- Magnet body of a spring-applied holding brake. It houses the coil and springs and pulls a flat armature to its face across a 0.2 mm gap.
- Datum: the pole face and the shaft axis.
- Bracket: 144 mm bore. Its seat lies 24 mm behind the pole face and has three M6 threads on a 126 mm circle at 60°, 180° and 300°.
- A hub 40 mm across turns inside.
- Coil: ring 73 to 108 mm across, 14 mm high, potted; about 500 ampere-turns when hot and at low voltage. Its leads leave at 255°.
- Six springs 13 mm across, 20.2 mm long with the brake closed, 290 N each.
- Three M6 screws at 0°, 120° and 240° on the same 126 mm circle hold the brake's outer plate.
- 3,000 a year.

The body is the magnet's iron, so it must be soft and thick where the flux turns. Mild steel S235 is turned from a sawn ring, then milled and thinly zinc plated.

The coil groove runs from 36 to 54.5 mm radius and is 15 mm deep, which leaves half a millimetre of potting at the coil's sides. Behind it 9 mm of iron remain. At the inner pole that is 2π × 36 × 9 = 2,036 mm², and at 1.6 T the pull is about 2,400 N, against 6 × 290 = 1,740 N of springs.

Springs and screws share the outer pole, which is the larger one and can spare the area. Pockets of 14 mm are 20 mm deep, so the springs stand 0.2 mm proud across the gap. The fixing heads are sunk 8 mm and stay clear of the armature.

The 44 mm bore clears the hub by 2 mm. A slot 6 mm wide lets the leads out under the armature.

The part in CadQuery (millimetres):

```python
"""Brake body."""

import math
import cadquery as cq

LEAD_IN = 0.6
SPIGOT_PLAY = 0.1
CLEAR = {3: 3.4, 4: 4.5, 5: 5.5, 6: 6.6, 10: 11}
BRAKE_D = 144
BRAKE_BORE = 44
BRAKE_H = 24
COIL_R0 = 36
COIL_R1 = 54.5
COIL_DEPTH = 15
BRAKE_PCD, BRAKE_M, BRAKE_SINK_D, BRAKE_SINK, BRAKE_THREAD = 126, 6, 11, 8, 15
SPACER_ANGLE, FIXING_ANGLE, SPRING_ANGLE, LEAD_ANGLE, LEAD_SLOT = 0, 60, 30, 255, (6, 7)
SPRINGS = 6
SPRING_POCKET_D = 14
SPRING_POCKET = 20


def polar(r, angle):
    return r * math.cos(math.radians(angle)), r * math.sin(math.radians(angle))


def circle_of(pcd, count, start=0):
    return [polar(pcd / 2, start + k * 360 / count) for k in range(count)]


SPACER_HOLES, FIXING_HOLES = circle_of(BRAKE_PCD, 3, SPACER_ANGLE), circle_of(BRAKE_PCD, 3, FIXING_ANGLE)
SPRING_HOLES = circle_of(BRAKE_PCD, SPRINGS, SPRING_ANGLE)


def drilled_hole(d, depth, point=118):
    """A drilled hole, d across and depth deep upwards from z = 0, ending in the drill's point."""
    tip = d / 2 / math.tan(math.radians(point / 2))
    return (
        cq.Workplane("XZ")
        .polyline([(0, 0), (d / 2, 0), (d / 2, depth), (0, depth + tip)])
        .close()
        .revolve(360, (0, 0, 0), (0, 1, 0))
        .val()
    )


spacer_hole = drilled_hole(BRAKE_M, BRAKE_THREAD, point=140)

lead_slot = (
    cq.Workplane("XY")
    .box(BRAKE_D / 2 - COIL_R1 + 4, LEAD_SLOT[0], 2 * LEAD_SLOT[1])
    .translate((BRAKE_PCD / 2, 0, 0))
    .rotate((0, 0, 0), (0, 0, 1), LEAD_ANGLE)
)

result = (
    cq.Workplane("XY")
    .circle((BRAKE_D - SPIGOT_PLAY) / 2)
    .circle(BRAKE_BORE / 2)
    .extrude(BRAKE_H)
    .edges("%CIRCLE")
    .chamfer(LEAD_IN)
    .pushPoints([(0, 0)])
    .circle(COIL_R1)
    .circle(COIL_R0)
    .cutBlind(COIL_DEPTH)
    .pushPoints(SPRING_HOLES)
    .circle(SPRING_POCKET_D / 2)
    .cutBlind(SPRING_POCKET)
    .pushPoints(FIXING_HOLES)
    .circle(BRAKE_SINK_D / 2)
    .cutBlind(BRAKE_SINK)
    .pushPoints(FIXING_HOLES)
    .circle(CLEAR[BRAKE_M] / 2)
    .cutBlind(BRAKE_H)
    .cut(cq.Workplane("XY").pushPoints(SPACER_HOLES).eachpoint(lambda loc: spacer_hole.moved(loc)).combine())
    .cut(lead_slot)
)
```
